An idler's yoke slides lengthwise in a track frame and must not lift. Design the rail above it, one on each wall; with two frames a machine that makes 800 a year.

Measure y from the sprocket's axle and z from the ground. The yoke's top is at z = 181 and should have 1.5 mm of play. Its side runs 1.5 mm from the wall. In work its rear end moves between y = 840 and 885, and the frame ends at y = 1,050. A round part of the yoke passes 14 mm from the wall, above z = 181, and mustn't be touched.

In a hard turn with the machine's weight on the idler, the yoke presses up with about 7.4 kN on one rail, near y = 1,020. The walls, 6 and 10 mm thick, have slots 25.5 × 10.5 centred at y = 850, 935 and 1,020, z = 187.5. Weld beads may not lie where the yoke slides. Expect mud.

With no bead allowed on the sliding side, the rail has to be held from behind. It is a flat bar with three tabs, 25 long and 4 high, that enter the wall's slots and are plug welded from outside. Four millimetres leave 2 mm of depth for the plug even in the 6 mm wall.

It is laser cut from 10 mm S355, so the slots set its height and the underside comes to z = 182.5. The bar is 11 wide. That covers 9.5 mm of the yoke and stays 3 mm clear of its round part. It runs from y = 830 to 1,050, so the yoke's rear end stays under it in work.

If one tab took the whole 7.4 kN, 6 mm from the wall, its root would see 44 N m on 25 × 10 mm, or 107 MPa. The bar is the same from above and below, so turned over it fits the opposite wall. Tumbling takes off the laser's burr.

The model, in build123d:

```python
"""Yoke guide. An upper guide; the wall lies at x = 0, and z = 0 is the bar's mid-height, 187.5 above the ground."""

from build123d import *

FRAME_END = 1050
PLATE_T = 10  # the plate that the bar is cut from
GUIDE_W, GUIDE_START = 11, 830
TAB_L = 25
TAB_H = 4
TAB_Y = (850, 935, 1020)

with BuildPart() as bar:
    with BuildSketch():
        with Locations((0, GUIDE_START)):
            Rectangle(GUIDE_W, FRAME_END - GUIDE_START, align=(Align.MAX, Align.MIN))
        with Locations(*[(TAB_H / 2, y) for y in TAB_Y]):
            Rectangle(TAB_H, TAB_L)
    extrude(amount=PLATE_T / 2, both=True)

result = bar.part
```
